This part leads solvent from the deck of a lab station up and over a beaker. Datum: the axis of the 6 mm hose hole, at the deck's top face.

The beaker's axis is 64 mm to the left; its rim is 18 mm above the deck. A robot holds a 100 mm tube upright between that rim and the nozzle, so leave some 30 mm to spare. The 4 mm PTFE hose must push through from below. The nozzle has a 5.7 mm body that goes 12 mm into the outlet, a hose barb that reaches 6 mm further in, and a tip that hangs 7 mm below the outlet. A keeper plate of 16 x 10 x 2.5 mm holds it, set 2 mm toward the stem, with an M2.5 screw 6.5 mm from the nozzle's axis on that side.

M4 screws come up through the deck at x = -11 and 8, y = ±10, and stand out 6 mm. A bonded oval badge, 7.7 x 17.7 mm, goes on the flank facing the beaker, 36 mm up. Expect knocks of 20 N at the top. 120 a year.

A channel that climbs, turns through 180° and comes down again can't be drilled. Powder-printed PA12 makes it in one piece with its body, without a tool.

The outlet is 63 mm to the left and 158 mm up. The nozzle's tip is then at 151 mm, 133 mm above the beaker's rim, so a 100 mm tube has 33 mm to spare. The 6 mm channel turns on a 31.5 mm radius, wide enough to push a 4 mm hose round.

The foot is 31 x 31 mm to hold four inserts in 5 mm holes, 8 mm deep. Above it the stem tapers to 23 x 21 mm. A 20 N knock at the top gives under 2 MPa where the taper begins. Long edges have 4 mm chamfers.

Under the outlet a pocket 2.5 mm deep takes the keeper flush, with 0.3 mm of play, and runs out on the stem side. A small insert behind it lets one screw free the nozzle. The badge sits in a recess 1 mm deep.

The part in build123d (millimetres):

```python
"""Gooseneck. The solvent tube is pushed through its channel and ends over the beaker."""

import math
from build123d import *

SPOUT_RISE, SPOUT_RADIUS, SPOUT_DROP, SPOUT_SCREWS = 170, 33, 12, [(x, y) for x in (-11, 8) for y in (-10, 10)]
SPOUT_COVER = (8, 18)
SPOUT_COVER_Z = 36
KEEPER_SCREW = (6.5, 0)
KEEPER = (16, 10, 2.5)
KEEPER_X = 2
PRINT_PLAY = 0.3
UP = (Align.CENTER, Align.CENTER, Align.MIN)


def corners_of(width, depth, at=(0, 0), radius=0):
    return [(at[0] + sx * width / 2, at[1] + sy * depth / 2, radius)[:3 if radius else 2] for sx, sy in ((-1, -1), (1, -1), (1, 1), (-1, 1))]


def corner_arcs(corners):
    """For each corner (x, y[, radius]) of a closed outline: where its round starts and ends, and its centre. A negative radius is a chamfer."""
    arcs = []
    for before, (x, y, *r), after in zip([corners[-1], *corners], corners, [*corners[1:], corners[0]]):
        p, radius = Vector(x, y), r[0] if r else 0
        a, b = (Vector(before[:2]) - p).normalized(), (Vector(after[:2]) - p).normalized()
        half = math.radians(a.get_angle(b)) / 2
        leg = radius / math.tan(half) if radius > 0 else -radius
        arcs.append((p + a * leg, p + b * leg, p + (a + b).normalized() * radius / math.sin(half) if radius > 0 else None))
    return arcs


def outline(corners, plane=Plane.XY):
    """The face inside such an outline, on a plane."""
    arcs, edges = corner_arcs(corners), []
    for (start, end, centre), (onward, *_) in zip(arcs, [*arcs[1:], arcs[0]]):
        if centre is not None:
            edges.append(Edge.make_three_point_arc(start, centre + ((start + end) / 2 - centre).normalized() * (start - centre).length, end))
        elif (end - start).length > 1e-6:
            edges.append(Edge.make_line(start, end))
        if (onward - end).length > 1e-6:
            edges.append(Edge.make_line(end, onward))
    return plane * Face(Wire(edges))


def prism(corners, low, high, plane=Plane.XY, mode=Mode.ADD):
    extrude(outline(corners, plane.offset(low)), high - low, dir=plane.z_dir, mode=mode)


def rounds(spots, diameter, low, high, plane=Plane.XY, mode=Mode.ADD):
    with Locations(*[Location(plane) * Pos(x, y, min(low, high)) for x, y in spots]):
        Cylinder(diameter / 2, abs(high - low), align=UP, mode=mode)


def holes(spots, diameter, low, high, plane=Plane.XY):
    rounds(spots, diameter, low, high, plane, Mode.SUBTRACT)


def level(z, up=1):
    """A level plane with the piece's own x; looking down, its y is reversed."""
    return Plane((0, 0, z), (1, 0, 0), (0, 0, up))


LEAD_HOLE = 6
SPOUT_STEM, SPOUT_FLANK = 1.5, -17
OUTLET = (2 * (SPOUT_STEM - SPOUT_RADIUS), 0, SPOUT_RISE - SPOUT_DROP)

def section(x0, x1, depth):
    return corners_of(x1 - x0, depth, ((x0 + x1) / 2, 0), -4)

top, outlet = section(-10, 13, 21), Plane(OUTLET)
bend = Axis((SPOUT_STEM - SPOUT_RADIUS, 0, SPOUT_RISE), (0, -1, 0))
rows = (0, SPOUT_FLANK, 14, 31), (45, SPOUT_FLANK, 14, 31), (60, -15, 13, 26), (72, -14, 13, 26), (75, -14, 13, 23), (140, -10, 13, 21), (SPOUT_RISE, -10, 13, 21)
with BuildPart() as neck:
    loft([outline(section(*row), level(z)) for z, *row in rows], ruled=True)
    revolve(outline(top, level(SPOUT_RISE)), bend, 180)
    prism([(OUTLET[0] - x, y, r) for x, y, r in top], OUTLET[2], SPOUT_RISE)
    holes([(0, 0)], LEAD_HOLE, 0, SPOUT_RISE)
    revolve(level(SPOUT_RISE) * Face(Wire.make_circle(LEAD_HOLE / 2)), bend, 180, mode=Mode.SUBTRACT)
    holes([(0, 0)], LEAD_HOLE, 0, SPOUT_DROP, outlet)
    prism(corners_of(KEEPER[0] + 2 * PRINT_PLAY, KEEPER[1] + 2 * PRINT_PLAY, (KEEPER_X, 0)), 0, KEEPER[2], outlet, Mode.SUBTRACT)
    holes([KEEPER_SCREW], 3.5, KEEPER[2], KEEPER[2] + 5.5, outlet)
    prism(corners_of(*SPOUT_COVER, (0, SPOUT_COVER_Z), 3.9), SPOUT_FLANK, SPOUT_FLANK + 1, Plane.YZ, Mode.SUBTRACT)
    holes(SPOUT_SCREWS, 5, 0, 8)

result = neck.part
```
